Design the member that joins the two side arms of a log grapple's narrow jaw, whose inner faces are 482 mm apart. Three 20 mm plates close round it. From its mid-length they occupy −161 to −141, −56 to −36 and +141 to +161 mm. The plate nearest the middle has no pivot of its own. It passes 133 kN into the member near one long edge in an even grip, and an estimated 265 kN when a log wedges against one jaw. When the jaw shuts, two frame stops, 15 mm thick, land on the upper face between 86 and 126 mm from its centreline. Its mass comes off the crane's payload. The arms leave little room outside the member for a seam. 300 a year, for outdoor work.

A hot-finished hollow section in S355, 300 × 100 × 16 mm, does this with a saw cut. A box made of four plates would add four long seams, and a solid bar would weigh about 113 kg instead of 43 kg.

The force near the long edge runs through the 100 × 16 mm side wall: 133,000 / 1,600 = 83 MPa in an even grip and 166 MPa in the worst case. The corners have 24 mm radii, so the upper face is flat out to 126 mm, where the stops end.

Both ends carry a 10 mm bevel all round. Most of the weld to the arms then lies within the section's outline, and a 6 mm land remains to set the length. A 6 mm hole in the lower wall vents the cavity while the ends are welded shut. Left open, it would face upward when the jaw opens and let in rain, which couldn't all run out again. So it is welded shut once the member's other seams have cooled.

The model, in OpenSCAD:

```openscad
// Inner beam. Z runs along it from mid-length, and its upper face looks toward +Y.

$fn = 96;

SIDE_GAP = 3;
FRAME_Y = 230;
BOSS_SHORT = 8;
INNER_ARM_Y = FRAME_Y + BOSS_SHORT + SIDE_GAP;
BEAM_W = 300;
BEAM_H = 100;
BEAM_WALL = 16;
BEAM_R = 24;
VENT_D = 6;  // open while the ends are welded, and welded shut once all other seams have cooled
BEAM_BEVEL = 10;  // all round both ends, for the seams to the arms

half_length = INNER_ARM_Y;
eps = 0.01;

// A bar with rounded corners, centred on the origin; inset moves its sides inward.
module rounded_bar(length, inset = 0) {
    r = BEAM_R - inset;
    linear_extrude(height = length, center = true)
        offset(r = r)
            square([BEAM_W - 2 * BEAM_R, BEAM_H - 2 * BEAM_R], center = true);
}

difference() {
    hull() {
        rounded_bar(2 * half_length, BEAM_BEVEL);
        rounded_bar(2 * (half_length - BEAM_BEVEL));
    }
    rounded_bar(2 * (half_length + eps), BEAM_WALL);
    translate([0, -BEAM_H / 2 - eps, 0])
        rotate([-90, 0, 0])
            cylinder(d = VENT_D, h = 2 * BEAM_WALL + eps);
}
```
